Two swing arms on one side of a four-wheeled robot, front and rear, need a common pivot mount on the flat steel side of the battery tub. The robot works outdoors, with the mount open to spray. 400 are needed a year.

Datum: the tub's face, y outward, pivot height z = 0, x = 0 midway.

- Pivot axes lie along y at x = ±25.
- Each pivot is a shoulder screw, 16 mm across and 70 mm long. Its M12 end passes through the tub wall.
- Arm boss and bush flanges together are 51.6 mm wide, centred at y = 35. Shims of 0.2 to 2 mm on each side set 0.2 to 0.5 mm of end play.
- The arms leave toward +x and −x. At full bump an arm's upper edge is 37 mm above the pivot axis, 23 mm out from it.
- The tub's lower edge is at z = −22.
- The wheels' overhang twists the mount about x with 43 N m standing and an estimated 110 N m off a kerb.

A channel open at the bottom and at both ends holds both arms and lets them swing out fore and aft. It is laser-cut from 7.94 mm S235 plate and folded twice, with inside radii of 10 mm. Its inner leg is welded to the tub, and the whole frame is then powder coated against the spray, with the 16 mm holes plugged to keep their fit.

The twist crosses the top web, 96 mm long. Its section modulus is 96 × 7.94² / 6 = 1009 mm³, so 110 N m gives 109 MPa, under half of yield.

The outside width of 70 mm matches the screw's shoulder. Between the legs 54.1 mm remain, 2.5 mm more than boss and flanges, which shims of about 1 mm a side take up. The web's underside is 43 mm above the pivots, 6 mm clear of the rising arm. The legs reach 18 mm below them, short of the tub's edge.

Each pair of 16 mm holes is reamed through both legs at once after folding, because holes cut in the flat would not line up well enough for a close shoulder.

The model, in CadQuery:

```python
"""Pivot bracket."""

import cadquery as cq

SIDES = (1, -1)
AXLE_X = 225
ARM_L = 200
PIVOT_X = AXLE_X - ARM_L
BRACKET_W, BRACKET_HALF, BRACKET_UP, BRACKET_DOWN = 70, 48, 51, 18
BRACKET_T, BRACKET_BEND_R = 7.94, 10  # the open channel bears the overhang of both wheels of its side
PIVOT_D = 16

height = BRACKET_UP + BRACKET_DOWN
inside = (
    cq.Workplane("XY", origin=(0, BRACKET_T, -BRACKET_DOWN))
    .box(2 * BRACKET_HALF, BRACKET_W - 2 * BRACKET_T, height - BRACKET_T, centered=(True, False, False))
    .edges("|X and >Z")
    .fillet(BRACKET_BEND_R)
)
bracket = (
    cq.Workplane("XY", origin=(0, 0, -BRACKET_DOWN))
    .box(2 * BRACKET_HALF, BRACKET_W, height, centered=(True, False, False))
    .edges("|X and >Z")
    .fillet(BRACKET_BEND_R + BRACKET_T)
    .cut(inside)
)
pivots = (
    cq.Workplane("XZ")
    .pushPoints([(s * PIVOT_X, 0) for s in SIDES])
    .circle(PIVOT_D / 2)
    .extrude(2 * BRACKET_W, both=True)
)
bracket = bracket.cut(pivots)  # reamed in line for the ISO 7379 shoulder

result = bracket
```
